A ducted quadcopter of up to 550 g flies on four propellers. This is the one that turns anticlockwise seen from above and blows down.

Datum: the motor's seat, on the rotor axis.
- Seat 10.6 mm across with a 3.6 mm spigot 1.6 mm high. A shaft head 2.8 mm across reaches 2.1 mm above the seat.
- Two M2 threads, each 3.3 mm from the axis.
- The motor's bell, 18 mm across, turns with it under the blades' roots. Its top slopes from 0.8 mm below the seat at the hub to 1.7 mm below at the rim.
- Duct: 39.5 mm radius at its narrowest, 1.3 mm above the seat. Keep at least 1 mm clear.
- A light bar crosses 12 mm above the seat.
- Thrust in hover: 1.35 N. Motor: 12 mN m continuous, 30 mN m peak, up to 30,000 rpm.
- Users replace it after knocks.
- 2,000 a year.

Thrust in a fixed duct wants all the diameter there is. The blades end about 37.9 mm from the axis, 1.6 mm short of the duct.

Three blades are moulded with the hub in polycarbonate, which bends in a knock before it breaks. Over the outer half they keep 81 mm of pitch: at 29 mm radius, 2π × 29 × tan 24° = 81 mm. The chord is widest, 13.8 mm, at 22 mm radius.

Thickness falls from 3 mm at the root to 1.1 mm at the tip, the least that the mould fills well. The nose is round and the trailing edge 0.3 mm.

At 30,000 rpm a blade of about 0.5 g, centred 21 mm out, pulls with some 100 N. On about 12 mm² near the root that is 8 to 9 MPa. The sections' centres lie nearly on one radial line, so the pull hardly bends the blade.

The hub is 11.4 mm across and 5.5 mm high. A 3.7 mm pilot bore centres it and clears the shaft head.

CAD program (CadQuery, mm):

```python
"""Propeller CCW. The motor's seat is at z = 27, on the z axis, which points up."""

import math
import cadquery as cq

CLEAR = {1.4: 1.6, 1.6: 1.8, 1.7: 1.9, 2: 2.2}
BELL_TOP = 27
SPIGOT_D = 3.6
HUB_D = 11.4
HUB_TOP = 32.5
PROP_SCREW_R = 3.3
BLADE = [(4.4, 6.8, 17, 0, 28.75, 3), (6.5, 7.1, 25, 0.1, 28.55, 2.2), (9, 8.2, 32, 0.1, 28.4, 1.7), (15, 11.6, 35.5, 0.1, 28.3, 1.35), (22, 13.8, 30.4, -0.1, 28.1, 1.2),
         (29, 12.8, 24, -0.4, 28.3, 1.15), (34, 9.8, 20.8, -0.6, 28.4, 1.1), (37.8, 4.4, 18.8, -0.7, 28.5, 1.1)]  # the tip keeps the least wall that the mould fills
BLADE_EDGE, BLADE_CAMBER = 0.3, 0.05  # thickness of the trailing edge, camber as a part of the chord
BLADE_NOSE, BLADE_TAIL = 1, 1.7  # lengths of the elliptic nose and of the taper to the trailing edge, in thicknesses
BLADE_TURN = 90  # first blade from the line of the screws, which then lie between the roots


def slope(degrees):
    return math.tan(math.radians(degrees))


def polar(r, degrees):
    return r * math.cos(math.radians(degrees)), r * math.sin(math.radians(degrees))


def peg(d, root, tip, draft=1.0):
    """A cored hole upwards along z, d across at its tip and wider by the draft at its root."""
    length = tip - root
    return cq.Workplane(obj=cq.Solid.makeCone(d / 2 + length * slope(draft), d / 2, length, cq.Vector(0, 0, root)))


PROP_SCREWS = [(-PROP_SCREW_R, 0), (PROP_SCREW_R, 0)]


def blade_point(row, s, side):
    """A point of a blade's aerofoil, from the trailing edge (s = -1) to the round nose (1): side 1 its back, -1 its face, 0 its camber line."""
    radius, chord, angle, sweep, height, thick = row
    run, rise = polar(chord / 2, angle)
    nose, tail = (1 - (1 - min(max(reach, 0) * chord / (2 * length * thick), 1)) ** 2 for reach, length in ((1 - s, BLADE_NOSE), (1 + s, BLADE_TAIL)))
    depth = math.sqrt(nose) * (BLADE_EDGE + (thick - BLADE_EDGE) * tail)
    return cq.Vector(radius, sweep + s * run, height + s * rise + BLADE_CAMBER * chord * (1 - s * s) + side * depth * chord / (4 * run))


def blade():
    sections, steps = [], range(-12, 13)
    stations = [1 - 2 * (math.sin(k / 10) / math.sin(steps[-1] / 10)) ** 2 for k in steps]  # closer together at the two edges
    for row in BLADE:
        foil = [blade_point(row, s, math.copysign(1, k)) for k, s in zip(steps, stations)]
        sections.append(cq.Wire.assembleEdges([cq.Edge.makeSpline(foil, parameters=[float(k) for k in steps]), cq.Edge.makeLine(foil[-1], foil[0])]))
    return cq.Workplane(obj=cq.Solid.makeLoft(sections))


def propeller():
    prop = (
        cq.Workplane("XZ")
        .polyline([(0, BELL_TOP), (HUB_D / 2 + 0.05, BELL_TOP), (HUB_D / 2, HUB_TOP), (0, HUB_TOP)])
        .close()
        .revolve(360, (0, 0), (0, 1))
        .edges(">Z")
        .fillet(0.6)
    )
    one_blade = blade()
    for k in range(3):
        prop = prop.union(one_blade.rotate((0, 0, 0), (0, 0, 1), BLADE_TURN + 120 * k))
    screws = (
        cq.Workplane("XY", origin=(0, 0, BELL_TOP))
        .pushPoints(PROP_SCREWS)
        .circle((CLEAR[2] - 0.1) / 2)
        .extrude(HUB_TOP - BELL_TOP)
    )
    return prop.cut(peg(SPIGOT_D + 0.05, BELL_TOP, HUB_TOP - 1.4, 0.5)).cut(screws)


result = propeller()
```
